This is the top and both long sides of a desktop mixer, the surface that users touch. It must feel cool, keep its scales for years and weigh under 200 g.

x is from the centreline, y from the front edge, z from the case's underside.

- Base: 96.4 wide, y 0.5 to 204.5, top at z 36.1; M3 side threads at y 17.5/187.5, z 18.
- M3 posts end at z 36.6: x ±40, y 20/111/185.
- Screws for posts and side threads: M3, with undercut 90° countersunk heads, 5.4 mm across and 1.2 mm high.
- Knobs, 14.5 mm: x ±30, y 51/75.5/100/124.5, and (0, 53.5). They turn 300° and need scales.
- Fader lever, 4 x 1.2: (0, 20), moving ±22.5 along x; needs a scale.
- Buttons, 9.5 x 7.5: x ±10/±30, y 151.
- At y 176: slider 5.5 x 4, x -32.5 ±2; display rim 36.7 x 17.7, x 0; USB socket 14.4 x 6.8, x 32.
- LED, 3 mm: (0, 75.5).

Outside width at most 115. Yearly need: 4,000.

Cool touch and low mass point to aluminium. In 1.5 mm 5052-H32 the cover weighs about 126 g; steel of that thickness would weigh about 370 g. It is laser-cut, folded to a U with 2.5 mm inside radius, countersunk and anodised.

The inside is 97 mm wide, 0.3 mm clear of the base on each side. The sides end 1.1 mm above the case's underside.

Knob holes of 15.5 mm leave 0.5 mm all round. The fader slot is 53 x 2.6 mm: the lever keeps nearly 2 mm at each end of travel, so it never strikes the cover. Button holes of 10 x 8 mm leave 0.25 mm a side.

Scales are engraved 0.3 mm deep while the sheet is flat, because print would rub off. Knobs get ticks that start 8.6 mm from their axes; the fader gets two wedges.

Countersinks are 5.4 mm across and 1 mm deep, which leaves a 0.5 mm land under each screw head.

CAD program (CadQuery, mm):

```python
"""Cover."""

import math

import cadquery as cq

COVER_T, COVER_R, COVER_SIDE, COVER_CORNER = 1.5, 2.5, 37, 1.5
PILLAR_H = 25
BOARD_T = 1.6
POST_H = 10
WIDTH, LENGTH, HEIGHT = 100, 205, PILLAR_H + BOARD_T + POST_H + COVER_T
M3_CLEAR = 3.4
SINK_D = 5.4
TOP_SCREWS = [(x, y) for x in (-40, 40) for y in (20, 111, LENGTH - 20)]
SIDE_SCREW_YS, SIDE_SCREW_Z = (17.5, LENGTH - 17.5), 18
COLUMN_X, FIRST_ROW, ROW_PITCH, MASTER_Y = 30, 51, 24.5, 53.5
ROWS = [FIRST_ROW + i * ROW_PITCH for i in range(4)]
LEVEL_POSE = -140
KNOBS = {
    "mic": (-COLUMN_X, ROWS[0], LEVEL_POSE), "master": (0, MASTER_Y, LEVEL_POSE), "cue": (COLUMN_X, ROWS[0], LEVEL_POSE),
    "gain A": (-COLUMN_X, ROWS[3], LEVEL_POSE), "gain B": (COLUMN_X, ROWS[3], LEVEL_POSE),
    "low A": (-COLUMN_X, ROWS[1], 0), "high A": (-COLUMN_X, ROWS[2], 0), "low B": (COLUMN_X, ROWS[1], 0), "high B": (COLUMN_X, ROWS[2], 0),
}
KNOB_HOLE = 15.5
ENGRAVE, DIAL_R, LINE_W = 0.3, 8.6, 0.3
LEVEL_TICKS = [(-136, -126, 1.5), (-114, -84, 1.5), (-72, -33, 1.8), (-21, 24, 2.1), (36, 84, 2.55), (96, 136, 3)]
TONE_TICKS = [(-148, -125, 1.2), (-112, -82, 1.5), (-67, -32, 1.8), (-20, 20, 2.1), (32, 67, 1.8), (82, 112, 1.5), (125, 148, 1.2)]
WEDGE_L, WEDGE_Y, WEDGE_H, WEDGE_STEPS = 49, 2.5, 4.5, 9
FADER_Y = 20
SLOT_L = 53
SLOT_W = 2.6
PLAYER_Y, SWITCH_X, USB_X = 176, -32.5, 32
SWITCH_SLOT = (12, 4.8)
USB_HOLE = (15, 7.2)
DISPLAY_HOLE = (37, 18)
WINDOWS = [(SWITCH_X, SWITCH_SLOT), (0, DISPLAY_HOLE), (USB_X, USB_HOLE)]
BUTTON_Y, BUTTON_PITCH = 151, 20
BUTTONS = {name: ((i - 1.5) * BUTTON_PITCH, BUTTON_Y) for i, name in enumerate(("previous", "play", "next", "pair"))}
BUTTON_HOLE = (10, 8)
BUTTON_R = 2.5
LED_AT = (0, ROWS[1])
LED_HOLE = 3.6


def dial(ticks):
    """The ticks round one knob."""
    def at(radius, angle):
        return radius * math.sin(math.radians(angle)), radius * math.cos(math.radians(angle))

    scale = cq.Workplane("XY")
    for start, end, width in ticks:
        middle, outer = (start + end) / 2, DIAL_R + width
        scale = (
            scale.moveTo(*at(DIAL_R, start))
            .threePointArc(at(DIAL_R, middle), at(DIAL_R, end))
            .lineTo(*at(outer, end))
            .threePointArc(at(outer, middle), at(outer, start))
            .close()
        )
    return scale.extrude(-ENGRAVE)


def wedge_lines():
    """The crossfader's scale about the middle of its slot: two wedges with their ticks."""
    left, right = (-WEDGE_L / 2, WEDGE_Y), (WEDGE_L / 2, WEDGE_Y)
    feet = [left[0] + WEDGE_L * i / WEDGE_STEPS for i in range(WEDGE_STEPS - 1)]
    lines = [(left, right), (right, (left[0], WEDGE_Y + WEDGE_H))]
    lines += [((x, WEDGE_Y), (x, WEDGE_Y + WEDGE_H * (right[0] - x) / WEDGE_L)) for x in feet]
    return [[(side * x, side * y) for x, y in line] for side in (1, -1) for line in lines]


def channel(width, height, radius):
    """A block as long as the cover, with its two long top edges rounded."""
    return (
        cq.Workplane("XY", origin=(0, 0, HEIGHT - COVER_SIDE))
        .box(width, LENGTH, height, centered=(True, False, False))
        .edges("|Y and >Z")
        .fillet(radius)
    )


cover = channel(WIDTH, COVER_SIDE, COVER_R + COVER_T).cut(
    channel(WIDTH - 2 * COVER_T, COVER_SIDE - COVER_T, COVER_R)
)
cover = cover.edges("|X").edges("<Z").fillet(COVER_CORNER)

top = cq.Workplane("XY", origin=(0, 0, HEIGHT))
cover = (
    cover.copyWorkplane(top)
    .pushPoints([k[:2] for k in KNOBS.values()])
    .circle(KNOB_HOLE / 2)
    .cutBlind(-COVER_T)
)
cover = cover.cut(
    cq.Workplane("XY", origin=(0, 0, HEIGHT))
    .pushPoints(list(BUTTONS.values()))
    .rect(*BUTTON_HOLE)
    .extrude(-COVER_T)
    .edges("|Z")
    .fillet(BUTTON_R)
)
for x, size in WINDOWS:
    cover = cover.copyWorkplane(top).moveTo(x, PLAYER_Y).rect(*size).cutBlind(-COVER_T)
cover = (
    cover.copyWorkplane(top)
    .moveTo(0, FADER_Y)
    .slot2D(SLOT_L, SLOT_W)
    .cutBlind(-COVER_T)
    .moveTo(*LED_AT)
    .circle(LED_HOLE / 2)
    .cutBlind(-COVER_T)
)

for x, y, pose in KNOBS.values():
    cover = cover.cut(dial(LEVEL_TICKS if pose else TONE_TICKS).translate((x, y, HEIGHT)))

wedges = cq.Workplane("XY")
for (ax, ay), (bx, by) in wedge_lines():
    length = math.hypot(bx - ax, by - ay) + LINE_W
    angle = math.degrees(math.atan2(by - ay, bx - ax))
    wedges = wedges.union(
        cq.Workplane("XY", origin=(0, FADER_Y, HEIGHT))
        .moveTo((ax + bx) / 2, (ay + by) / 2)
        .slot2D(length, LINE_W, angle)
        .extrude(-ENGRAVE)
    )
cover = cover.cut(wedges)

cover = (
    cover.copyWorkplane(top)
    .pushPoints(TOP_SCREWS)
    .cskHole(M3_CLEAR, SINK_D, 90, depth=COVER_T)
    .copyWorkplane(cq.Workplane("YZ", origin=(WIDTH / 2, 0, 0)))
    .pushPoints([(y, SIDE_SCREW_Z) for y in SIDE_SCREW_YS])
    .cskHole(M3_CLEAR, SINK_D, 90, depth=COVER_T)
    .copyWorkplane(cq.Workplane("ZY", origin=(-WIDTH / 2, 0, 0)))
    .pushPoints([(SIDE_SCREW_Z, y) for y in SIDE_SCREW_YS])
    .cskHole(M3_CLEAR, SINK_D, 90, depth=COVER_T)
)

result = cover
```
